The upper end of a plastic housing needs a fixing point on a cast arm. One per product, 150 a year.

The arm offers an upright machined pad, 100 wide and about 40 high, with two M5 threads 60 apart. Take the line through these threads as datum. The inside of the housing's top wall would meet the pad's plane 37 above that line. From there the wall runs outward and falls by 14°. It is 3 thick, and two M5 screws come down through it, 60 apart, 30 out along the slope.

The bracket goes on before the housing, so a driver can reach the pad straight from outside. Later the housing comes off and on for service, with only its own screws undone. Allow 200 N from someone leaning on it. It is dry inside.

An angle joins the two faces. It is bent from 5 mm S235, because the housing's screws need thread in the bracket itself: M5 x 8 through the 3 mm wall leaves 5 of engagement, with no loose nuts behind a closed housing.

The wall falls toward the foot, so the angle between the legs is 76° instead of 90. The upper leg is 40 long and leans over the foot. Its tip comes to within 22 of the foot's screw line, which still leaves room for the heads and a driver. The foot is 47 long, to reach 10 past its holes.

At 90 wide, the bracket leaves 15 outside each hole and stays within the pad's width. 200 N at 30 from the corner bend it to 200 x 30 / 375 = 16 MPa, so thread length sets the thickness, not load. The inner bend radius equals the sheet. It is laser-cut, bent, tapped and zinc-plated.

CAD program (build123d, mm):

```python
"""Top bracket."""

import math
from collections import namedtuple
from build123d import *

SKIN = 3
BRACKET_T = 5
REAR_SLOPE = 14


def tan(angle):
    return math.tan(math.radians(angle))


def outline(*corners):
    """A polygon through (u, v) or (u, v, corner radius)."""
    with BuildSketch(mode=Mode.PRIVATE) as shape:
        with BuildLine():
            Polyline(*[c[:2] for c in corners], close=True)
        make_face()
        for c in corners:
            if len(c) > 2:
                fillet(shape.vertices().sort_by_distance((c[0], c[1], 0))[0], c[2])
    return shape.face()


def block(xs, ys, zs, mode=Mode.ADD):
    with Locations((sum(xs) / 2, sum(ys) / 2, sum(zs) / 2)):
        Box(*(abs(b - a) for a, b in (xs, ys, zs)), mode=mode)


def facing(point, way, x=None):
    """A place whose z points that way."""
    return Plane(origin=point, x_dir=x, z_dir=way).location


def spots(way, points):
    return [facing(point, way) for point in points]


def flange(a, b, t, radius, height, angle=90):
    """Bends a flange up from a sheet that lies on z = 0, left of its outer corner line from a to b."""
    along, outer = Vector(b) - Vector(a), radius + t
    out = Vector(along.Y, -along.X).normalized()
    centre, leg = Vector(-outer * tan(angle / 2), outer), Vector(1, 0).rotate(Axis.Z, angle) * (height - outer * tan(angle / 2))
    arcs = [[centre + Vector(0, -r).rotate(Axis.Z, angle * f) for f in (0, 0.5, 1)] for r in (radius, outer)]
    rim = [arcs[0][2], arcs[0][2] + leg, arcs[1][2] + leg, arcs[1][2]]
    section = Face(Wire([*(Edge.make_three_point_arc(*arc) for arc in arcs), Edge.make_line(arcs[0][0], arcs[1][0]), *map(Edge.make_line, rim, rim[1:])]))
    extrude(Plane(Vector(a), out, -along) * section, along.length, dir=along.normalized())


PITCH = {3: 0.5, 4: 0.7, 5: 0.8, 6: 1, 8: 1.25, 10: 1.5, 12: 1.75}
CLEARANCE = {3: 3.4, 4: 4.5, 5: 5.5, 6: 6.6, 8: 9, 10: 11, 12: 13.5}  # ISO 273, medium
COUNTERBORE = {4: 8, 5: 10, 6: 11, 8: 15, 10: 18, 12: 20}
Drilled = namedtuple("Drilled", "place d depth through thread pitch reach sink well well_depth reamed")
DRILLED = []  # the hole table of the piece being drawn


def drill(places, d, depth, through=True, thread=0, pitch=0, reach=0, sink=0, well=0, well_depth=0, reamed=False):
    """Holes down the -z of each place; a blind one ends in the drill's point."""
    r = (thread or d) / 2
    mouth = [(sink / 2, 2), (sink / 2, 0), (r, r - sink / 2)] if sink else [(well / 2, 4), (well / 2, -well_depth), (r, -well_depth)] if well else [(r, 2)]
    end = [(r, -depth - 1), (0, -depth - 1)] if through else [(r, -reach), (d / 2, -reach)] * bool(thread) + [(d / 2, -depth), (0, -depth - 0.3 * d)]
    tool = Solid.revolve(Plane.XZ * outline((0, mouth[0][1]), *mouth, *end), 360, Axis.Z)
    add([tool.moved(place) for place in places], mode=Mode.SUBTRACT)
    DRILLED.extend(Drilled(place, d, depth, through, thread, pitch, reach, sink, well, well_depth, reamed) for place in places)


def tap(places, size, reach, through=False, pitch=None):
    pitch = pitch or PITCH[size]
    drill(places, round(size - pitch, 2), reach + 3 * pitch * (not through), through, size, pitch, reach)


def thread(size, place, length, male=False, pitch=None):
    return {"male": male, "d": size, "pitch": pitch or PITCH[size], "from": place.position, "to": (place * Pos(0, 0, -length)).position}


class Screws(namedtuple("Screws", "kind size length grip seats")):
    """Like screws, all set with medium threadlocker: each seat is where a head bears, grip what lies between it and the thread."""

    def at(self, *frames):
        return self._replace(seats=[frame * seat for frame in frames for seat in self.seats])

    def below(self, depth):
        return [seat * Pos(0, 0, -depth) for seat in self.seats]

    def clear(self, top=0, depth=None, well=0):
        sink = 2.24 * self.size if self.kind == "Sunk screw" and not top else 0
        drill(self.below(top - well), CLEARANCE[self.size], (depth or self.grip - top) + well, sink=sink, well=COUNTERBORE[self.size] if well else 0, well_depth=well)

    def tap(self, through=0):
        tap(self.below(self.grip), self.size, through or self.length - self.grip + 2 * PITCH[self.size], bool(through))

    def threads(self, through=0):
        return [thread(self.size, place, through or self.length - self.grip + 2 * PITCH[self.size]) for place in self.below(self.grip)]


def cap_screws(*sizes):
    return Screws("Cap screw", *sizes)


def button_screws(*sizes):
    return Screws("Button screw", *sizes)


class Bracket(namedtuple("Bracket", "width foot leg angle rows inside")):
    """A cover's bracket about its outer corner: foot along -x, leg bent up. inside: its foot is screwed from the inside of the bend."""

    def feet(self, length=14):
        return cap_screws(5, length, BRACKET_T, spots((0, 0, 1 if self.inside else -1), [(10 - self.foot, y, BRACKET_T * self.inside) for y in self.rows]))

    def cover(self, grip=SKIN, size=5, length=8):
        return button_screws(size, length, grip, [Rot(0, -self.angle, 0) * facing((self.leg - 10, y, -grip), (0, 0, -1)) for y in self.rows])


TOP_BRACKET = Bracket(90, 47, 40, 90 + REAR_SLOPE, (-30, 30), True)
sizes = TOP_BRACKET
screw = 5

half = sizes.width / 2
with BuildPart() as angle:
    block((-sizes.foot, -2 * BRACKET_T * tan(sizes.angle / 2)), (-half, half), (0, BRACKET_T))
    flange((0, -half), (0, half), BRACKET_T, BRACKET_T, sizes.leg, sizes.angle)
    sizes.feet().clear()
    sizes.cover(size=screw).tap(BRACKET_T)

result = angle.part
```
